A planetary reducer drives a loader's carriage by a pinion on a rack, and this plate joins the reducer to the carriage so that the pinion's depth in the rack can be set. The reducer is 90 square, with a pilot 80 across and 10 high and M6 threads on a 100 circle at its diagonals; its mounting face must lie 12 mm above the carriage's flat top. There, M8 threads lie 58 mm along the rack and 36 mm across it, either side of the shaft, and the setting needs 3 mm each way across the rack. The teeth are helical and push with up to 1,060 N along the rack, 410 N away from it and 380 N up or down along the shaft; 120 a year.

The plate has to slide on the carriage, so nothing may stand out below it. The four reducer screws enter from underneath, with their heads sunk 6.5 mm, and 5.5 mm of metal stays under each head.

It is milled from 6061, 140 x 110 x 12 mm, in two set-ups. The 80 mm bore runs right through and takes the reducer's pilot, with a 0.5 mm lead-in at the top. So the pilot centres the reducer and the screws only clamp.

Four slots, 9 mm wide, let the plate move 3 mm either way across the rack. They don't let it move along the rack beyond the screws' play. The 410 N acts along the slots and is held by friction: four M8 screws at about 15 kN each hold some 9 kN at a friction of 0.15, and the 380 N, when it lifts the plate, takes less than 0.1 kN from that. Each of these screws needs a washer 16 mm across: its 13 mm head alone would bear on only some 27 mm² round the slot, at about 560 N/mm², and crush the 6061. The washer bears on some 83 mm² and brings this down to about 180 N/mm². The slots lie outside the reducer's flange, so the screws can be reached with the reducer fitted.

The part in FreeCAD (millimetres):

```python
"""X mesh plate. Carries the X reducer; its slots set the pinion's depth of mesh"""

import math

import FreeCAD as App
import Part
from FreeCAD import Vector


def both(offset, middle=0):
    return [middle - offset, middle + offset]


def circle(diameter, angles, z=0):
    return [Vector(diameter / 2 * math.cos(math.radians(angle)),
                   diameter / 2 * math.sin(math.radians(angle)), z) for angle in angles]


UP = Vector(0, 0, 1)
DOWN = Vector(0, 0, -1)
DIAGONALS = [45, 135, 225, 315]
CLEARANCE = {3: 3.4, 4: 4.5, 5: 5.5, 6: 6.6, 8: 9, 12: 13.5, 24: 26}
COUNTERBORE = {4: 8, 5: 10, 6: 11, 8: 15}
LEAD_IN = 0.5

X_REDUCER_PILOT, X_REDUCER_CIRCLE, X_REDUCER_SCREW = 80, 100, 6
X_MESH_L, X_MESH_W, X_MESH_T, X_MESH_SINK = 140, 110, 12, 6.5
X_MESH_SCREWS = [Vector(x, y, 0) for x in both(58) for y in both(36)]
X_MESH_SLOT = 6
WINDOW_R = 6


def holes(places, diameter, depth, direction):
    return [Part.makeCylinder(diameter / 2, depth, place, direction) for place in places]


def counterbored(places, thread, depth, sink, direction):
    return (holes(places, CLEARANCE[thread], depth, direction)
            + holes(places, COUNTERBORE[thread], sink, direction))


def seat(places, diameter, depth, direction):
    """A bore that takes a pilot or a bearing, with its lead-in."""
    return holes(places, diameter, depth, direction) + [
        Part.makeCone(diameter / 2 + LEAD_IN, diameter / 2, LEAD_IN, place, direction)
        for place in places]


def slot(middle, length, width, depth):
    """A slot along y, with length between the centres of its ends."""
    r, h = width / 2, length / 2
    a = middle + Vector(r, -h, 0)
    b = middle + Vector(r, h, 0)
    c = middle + Vector(-r, h, 0)
    d = middle + Vector(-r, -h, 0)
    outline = [
        Part.LineSegment(a, b),
        Part.Arc(b, middle + Vector(0, h + r, 0), c),
        Part.LineSegment(c, d),
        Part.Arc(d, middle + Vector(0, -h - r, 0), a),
    ]
    wire = Part.Wire([curve.toShape() for curve in outline])
    return Part.Face(wire).extrude(Vector(0, 0, depth))


plate = Part.makeBox(X_MESH_L, X_MESH_W, X_MESH_T, Vector(-X_MESH_L / 2, -X_MESH_W / 2, 0))
corners = [e for e in plate.Edges if e.BoundBox.ZLength > X_MESH_T / 2]
plate = plate.makeFillet(WINDOW_R, corners)

for tool in seat([Vector(0, 0, X_MESH_T)], X_REDUCER_PILOT, X_MESH_T, DOWN):
    plate = plate.cut(tool)
for tool in counterbored(circle(X_REDUCER_CIRCLE, DIAGONALS), X_REDUCER_SCREW, X_MESH_T, X_MESH_SINK, UP):
    plate = plate.cut(tool)
for place in X_MESH_SCREWS:
    plate = plate.cut(slot(place, X_MESH_SLOT, CLEARANCE[8], X_MESH_T))

result = plate
Part.show(result)
```
